A warm shaking chamber needs a rear wall that separates it from the air duct and carries the fans. Positions are (x, z): x from the centre plane, z up from the bench.

- Side liners hold it, M4: (±203; 155, 374). The liners stand 433 mm apart; tray below at z 103.5, roof above at z 420.
- Two 60 mm fans behind it at (±70, 370), with M3 screws on a 50 mm square, coming from the rear.
- A duct behind, inside width 267 mm, from z 137 to 401. M3 screws pass through to it at (±146; 144, 254).
- An air box in front, its M3 screws passing through to the duct at (±146; 346, 394). The box's floor is held by M3 threads at (±15, 350).
- Air returns to the chamber low down, through openings of at least 4,400 mm² in total.
- Two M8 sensor fittings: (−180, 340), (−183, 376). Four 5 mm cable-tie holes: (±175.5; 204, 274.5).
- Air up to 80 °C; wiped clean.

Nothing here needs a fold: every neighbour bolts flat against this wall, and the liners and duct stiffen it. So it is a flat 1.5 mm DC01 sheet, laser-cut and powder-coated, 423 × 314.5 mm with 2 mm corners. That leaves 5 mm to each liner and 1 mm above the tray, so a spill can run under it to the drain.

Each fan draws through a 56 mm hole, 4,930 mm² for the pair. The outlet is sixteen slots of 62.5 × 5 mm, 4,910 mm² in all, so it hardly throttles the fans. They form a 4 × 4 field 265 mm wide, which just fits inside the duct. The webs between them are 5 and 7 mm, well over the sheet's thickness, so they stay flat under the laser.

The fans' and the box floor's screws go into self-clinching nuts. Screws that continue to the duct get clearance holes.

The model, in build123d:

```python
"""Inner wall."""

from math import cos, radians, sin, tan
from build123d import *

UP, DOWN, FRONT, REAR, LEFT, RIGHT = (0, 0, 1), (0, 0, -1), (0, -1, 0), (0, 1, 0), (-1, 0, 0), (1, 0, 0)
HANDS = (-1, 1)
UNDER = (Align.CENTER, Align.CENTER, Align.MAX)
CLEAR = {3: 3.4, 4: 4.5, 5: 5.5, 6: 6.6}  # clearance holes
CLINCH = {3: (4.2, 6.3, 1.5), 4: (5.4, 7.9, 2), 5: (6.4, 8.7, 2), 6: (8.7, 11, 4)}  # self-clinching nuts: shank, body, height
SHEET, BRACKET, PLATE, ARM = 1.5, 2, 3, 4
FLOOR = 18
SILL = 102
CREST_Y, CREST_Z, TOWER_DEEP, LEAN, ROOF_SLOPE = 507, 429, 100, 7.5, 14
BACK_Y = 649.5
LEG_X = 174
PAN_Z = FLOOR + SHEET
PAN_TOP, PORT_Y = PAN_Z + PLATE, BACK_Y - SHEET
FOOT_X = 168
FOOT_Y = (130, 620)
RIM = SILL + SHEET  # the tray's rim, on which the seals stand
WALL_Y, WALL_HALF, WALL_LOW, WALL_TOP, LINER_X = 536, 211.5, RIM + 1, 419, 216.5
WALL_BACK = WALL_Y + SHEET
LOW_SLOT, LOW_PITCH, LOW_SLOTS_Z = (62.5, 5), (67.5, 12), 177.5
BOX_HEEL = 337
DUCT_HALF = 135
DUCT_DEEP = 55
EAR = 22
DUCT_Y = WALL_BACK + DUCT_DEEP / 2
FAN, FAN_DEEP, FAN_HOLES, FAN_X, FAN_Z = 60, 25, 50, 70, 370
HEATER_Z = 258
CUT_OUT_HOLES = 30
SHIELD_Y = WALL_BACK + 5
UPSTAND_HIGH = 19
TONGUE_Y = WALL_BACK + DUCT_DEEP + 6
TABLE = 330
TABLE_Y = 283
TABLE_TOP = 154
CLAMP_HOLES = 180
THROW = 10
SHAFTS = [(0, 233), (-105, 365), (105, 365)]  # the driven one, then the idlers
MOTOR = (-150, SHAFTS[0][1])
HOOD_IN = 219.5
PIVOT_Y = 490
PIVOT_Z = 418
BAR_HIGH = 21
BAR_TOP = 430
BAR_SCREW_X = 183
ARM_INSET = 17
BALL_Z = (150, 347)
STAY_X = 157
STAY_Y = 22
RELAY_AT, SAFETY_AT, SAFETY_HOLES, INLET_AT = (60, 605, PAN_TOP), (110, 600, PAN_TOP), 60, (150, PORT_Y, 55)
EARTH_X = (182, 166, 150)
EARTH_Y = 572


def at(point, way=UP, x=None):
    """A place whose z axis points along way."""
    return Plane(point, x_dir=x, z_dir=way).location


def tower_y(z):
    return CREST_Y - (CREST_Z - z) * tan(radians(LEAN))


def roof_z(y):
    return CREST_Z - (y - CREST_Y) * tan(radians(ROOF_SLOPE))


def square_of(centre, wide, deep):
    return [(centre[0] + i * wide / 2, centre[1] + j * deep / 2) for i in HANDS for j in HANDS]


def strut_ends(angle=0):
    """Both balls of a gas spring, in the plane x = 0, with the hood lifted by angle."""
    low, high = (Vector(0, tower_y(BALL_Z[1]) - ARM_INSET, z) for z in BALL_Z)
    pivot = Vector(0, PIVOT_Y, PIVOT_Z)
    return low, pivot + (high - pivot).rotate(Axis.X, -angle)


ROOF = Plane((0, CREST_Y, CREST_Z), RIGHT, (0, sin(radians(ROOF_SLOPE)), cos(radians(ROOF_SLOPE))))
TAIL = Vector(0, cos(radians(LEAN)), -sin(radians(LEAN)))
STRUT_LOW, STRUT_HIGH = strut_ends()
TABLE_PLACE = Pos(THROW, TABLE_Y, TABLE_TOP)
FEET = [at((s * FOOT_X, y, PAN_Z)) for s in HANDS for y in FOOT_Y]
FOOT_SCREWS = [foot * Pos(0, 0, -7) * Rot(180, 0, 0) for foot in FEET]
SIDE_SCREWS = [at((s * 213, y, FLOOR), DOWN) for s in HANDS for y in (150, 340, 535)]
STAY_SCREWS = [at((s * STAY_X, STAY_Y + dy, PAN_Z), DOWN) for s in HANDS for dy in (18, 36)]
MOUNT_SCREWS = [at((*p, PAN_TOP + BRACKET)) for p in square_of(MOTOR, 34, 104)]
RELAY_SCREWS = [at((RELAY_AT[0], RELAY_AT[1] + s * 24, PAN_TOP + 3)) for s in HANDS]
SAFETY_SCREWS = [at((SAFETY_AT[0], SAFETY_AT[1] + s * SAFETY_HOLES / 2, PAN_TOP + 3)) for s in HANDS]
HOLDER_SCREWS = [TABLE_PLACE * Rot(0, 0, 90 * k) * at((TABLE / 2, s * CLAMP_HOLES / 2, -12), RIGHT) for k in range(4) for s in HANDS]  # M4; they come with a vessel holder
TRAY_SCREWS = [at((s * 210, y, RIM)) for s in HANDS for y in (135, 425)]
WALL_SCREWS = [at((s * 203, WALL_Y, z), FRONT) for s in HANDS for z in (155, 374)]
DUCT_SCREWS = [at((s * 146, WALL_Y, z), FRONT) for s in HANDS for z in (144, 254)]
BOX_SCREWS = [at((s * 146, WALL_Y - SHEET, z), FRONT) for s in HANDS for z in (346, 394)]
BOX_FLOOR_SCREWS = [at((s * 15, WALL_Y - SHEET, BOX_HEEL + 13), FRONT) for s in HANDS]
FANS = [at((s * FAN_X, WALL_BACK, FAN_Z), REAR, LEFT) for s in HANDS]
FAN_SCREWS = [fan * Pos(*p, FAN_DEEP) for fan in FANS for p in square_of((0, 0), FAN_HOLES, FAN_HOLES)]
HEATER, CUT_OUT = (at((DUCT_HALF, y, z), RIGHT, UP) for y, z in ((DUCT_Y, HEATER_Z), (DUCT_Y + 10, FAN_Z)))  # the cut-out's cap stands in the air from the chamber
CUT_OUT_SCREWS = [CUT_OUT * Pos(s * CUT_OUT_HOLES / 2, 0, 0.6) for s in HANDS]
SHIELD_SCREWS = [at((s * DUCT_HALF, SHIELD_Y + 9, HEATER_Z + dz), (s, 0, 0)) for s in HANDS for dz in (-15, 15)]
AIR_SENSOR, PROBE_SOCKET = (at((x, WALL_Y, z), FRONT, RIGHT) for x, z in ((-180, 340), (-183, 376)))
EARTHED = [*(("Pan-1", at((x, EARTH_Y, PAN_Z)), PLATE) for x in EARTH_X), ("Duct-1", at((DUCT_HALF + EAR / 2, WALL_BACK, 188), REAR), SHEET),
           ("Upstand-1", at((100, TONGUE_Y - SHEET, RIM + UPSTAND_HIGH / 2 + 1), REAR), SHEET), ("Rear cover-1", at((165, BACK_Y, 345), FRONT), SHEET)]
EARTH_LUGS = [stud * Pos(0, 0, t) for _, stud, t in EARTHED]
ROOF_SCREWS = [ROOF.location * Pos(s * 220, y) for s in HANDS for y in (25, 80)]
EAVES_SCREWS = [at((s * 120, BACK_Y, roof_z(BACK_Y) - 12), REAR) for s in HANDS]
BACK_SCREWS = [at(Vector(s * 211, tower_y(z) + TOWER_DEEP, z) + TAIL * SHEET, TAIL) for s in HANDS for z in (60, 220, 380)]
LEG_SCREWS = [at((s * (LEG_X + 9), BACK_Y, INLET_AT[2]), REAR) for s in HANDS]
BAR_SCREWS = [at((x, PIVOT_Y + 3, BAR_TOP)) for x in (-BAR_SCREW_X, BAR_SCREW_X, 0)]  # outer two clear of the pins
LOW_STUDS, HIGH_STUDS = ([at(ball + (s * x, 0, 0), (-s, 0, 0)) for s in HANDS] for ball, x in ((STRUT_LOW, LINER_X), (STRUT_HIGH, HOOD_IN - ARM)))
WALL_TIES = [at((s * 175.5, WALL_BACK, z), REAR, RIGHT) for s in HANDS for z in (204, 274.5)]
SIDES, LINERS, STAYS = ("Left side-1", "Right side-1"), ("Left liner-1", "Right liner-1"), ("Console stay-1", "Console stay-2")
CLINCHED = [
    (3, SIDES, TRAY_SCREWS + ROOF_SCREWS + BACK_SCREWS, 2 * SHEET), (3, ["Roof-1"], EAVES_SCREWS, 2 * SHEET), (3, ["Heat shield-1"], SHIELD_SCREWS, 2 * SHEET),
    (3, ["Inner wall-1"], FAN_SCREWS, FAN_DEEP + SHEET), (3, ["Inner wall-1"], BOX_FLOOR_SCREWS, 2 * SHEET),
    (3, ["Duct-1"], DUCT_SCREWS, 2 * SHEET), (3, ["Duct-1"], BOX_SCREWS, 3 * SHEET), (3, ["Duct-1"], CUT_OUT_SCREWS, 0.6 + SHEET),
    (4, ["Table-1"], HOLDER_SCREWS, PLATE), (4, STAYS, STAY_SCREWS, 2 * PLATE), (4, ["Roof-1"], BAR_SCREWS[2:], BAR_HIGH + SHEET),
    (4, ["Pan-1"], SIDE_SCREWS, SHEET + PLATE), (4, ["Pan-1"], MOUNT_SCREWS, BRACKET + PLATE), (4, ["Pan-1"], RELAY_SCREWS + SAFETY_SCREWS, 3 + PLATE), (5, ["Pan-1"], FOOT_SCREWS, 7 + PLATE),
    (4, LINERS, WALL_SCREWS, SHEET + PLATE), (4, LINERS, BAR_SCREWS[:2], BAR_HIGH + SHEET + PLATE), (6, LINERS, LOW_STUDS, PLATE),
    (4, ["Pan-1"], LEG_SCREWS, SHEET + PLATE),
]
NUTS = {d: [(sheets[-(screw.position.X > 0)], screw * Pos(0, 0, -t) * Rot(180, 0, 0)) for size, sheets, places, t in CLINCHED if size == d for screw in places] for d in CLINCH}


def holes(places, d, depth=12, sink=None, point=False):
    """Holes from each place inward, countersunk if sink is given."""
    with BuildPart(mode=Mode.PRIVATE) as drill:
        Cylinder(d / 2, depth, align=UNDER)
        if sink:
            Cone(0, sink / 2, sink / 2, align=UNDER)
        if point:
            with Locations((0, 0, -depth)):
                Cone(0, d / 2, 0.3 * d, align=UNDER)
    add([place * drill.part for place in places], mode=Mode.SUBTRACT)


def clinch_holes(sheet, own=Pos()):
    for d, nuts in NUTS.items():
        if places := [own * place for name, place in nuts if name == sheet]:
            holes(places, CLINCH[d][0], PLATE)
    if lugs := [own * lug for lug, (name, *_) in zip(EARTH_LUGS, EARTHED) if name == sheet]:
        holes(lugs, 4, PLATE)


with BuildPart() as wall:
    with BuildSketch(Plane.XZ.offset(-WALL_BACK)):
        with Locations((0, (WALL_TOP + WALL_LOW) / 2)):
            RectangleRounded(2 * WALL_HALF, WALL_TOP - WALL_LOW, 2)
        with Locations((0, LOW_SLOTS_Z)):
            with GridLocations(*LOW_PITCH, 4, 4):
                SlotOverall(*LOW_SLOT, mode=Mode.SUBTRACT)
        with Locations(*((s * FAN_X, FAN_Z) for s in HANDS)):
            Circle(FAN / 2 - 2, mode=Mode.SUBTRACT)
    extrude(amount=SHEET)
    holes(WALL_SCREWS, CLEAR[4])
    holes(DUCT_SCREWS + BOX_SCREWS, CLEAR[3])
    clinch_holes("Inner wall-1")
    holes(WALL_TIES, 5)
    holes([AIR_SENSOR, PROBE_SOCKET], 8.2)

result = wall.part
```
